Behind a drone's body a thin mast carries a satellite antenna. It runs back level under a payload plate and then turns upright. Design the block that holds its level end. Origin on the plate's underside, above the middle of the block; x along the mast, z up.
- Plate: 4 mm thick, two 4.5 mm holes at y ±10.
- Mast: 8 mm tube, axis at z −6. Two 2.7 mm holes in its underside at x ±5.5 are there for a positive lock.
- The antenna's cable leaves through the open front end of the tube.
- Load: about 4 N, 160 mm behind the block, in a hard landing.
- If the mast rolled over, the antenna would reach a propeller. Friction alone must not be what prevents this.
- The mast must come out for transport repairs.
- 100 a year.

The load is small; what matters is that the mast cannot turn. A plain block of 6061-T6, 22 × 30 × 15 mm, is squared and drilled on the mill and then anodised.

An 8.1 mm hole goes right through along x, so the tube is held over 22 mm and its front end stays open for the cable. Nearly 2 mm of metal remains between this hole and the plate.

Two M4 threads from below, at x ±5.5, take set screws with dog points. The dogs enter the holes in the tube, so the mast is locked by shape and still comes out when they are undone. The dogs are only about 1.2 mm long, and vibration could back them out of the tube, so both screws are set in medium-strength thread locker, which a key still undoes. About 5 mm of thread lies below the tube, and a 6 mm screw ends inside the block.

Two more M4 threads at y ±10 take the screws from the plate. They leave 4 mm of metal beside the mast's hole and 3 mm to the outside.

CAD program (build123d, mm):

```python
"""Mast block."""

from build123d import *

HULL_Z = 622
BELLY_COVER_T = 0.8
PAYLOAD_T = 4
UPPER_PLATE_Z = HULL_Z - BELLY_COVER_T - PAYLOAD_T
MAST_D = 8
MAST_BLOCK_SIZE = (22, 30, 15)
MAST_SCREW_PITCH = 20
SET_SCREW_PITCH = 11
MAST_Z = UPPER_PLATE_Z - 6
DOWN = (Align.CENTER, Align.CENTER, Align.MAX)

drop = UPPER_PLATE_Z - MAST_Z
with BuildPart() as block:
    Box(*MAST_BLOCK_SIZE, align=DOWN)
    with Locations(Plane.YZ), Locations((0, -drop)):
        Hole(MAST_D / 2 + 0.05)
    with GridLocations(0, MAST_SCREW_PITCH, 1, 2):
        Hole(2)
    with Locations((0, 0, -MAST_BLOCK_SIZE[2])), GridLocations(SET_SCREW_PITCH, 0, 2, 1):
        Hole(2, MAST_BLOCK_SIZE[2] - drop)

result = block.part
```
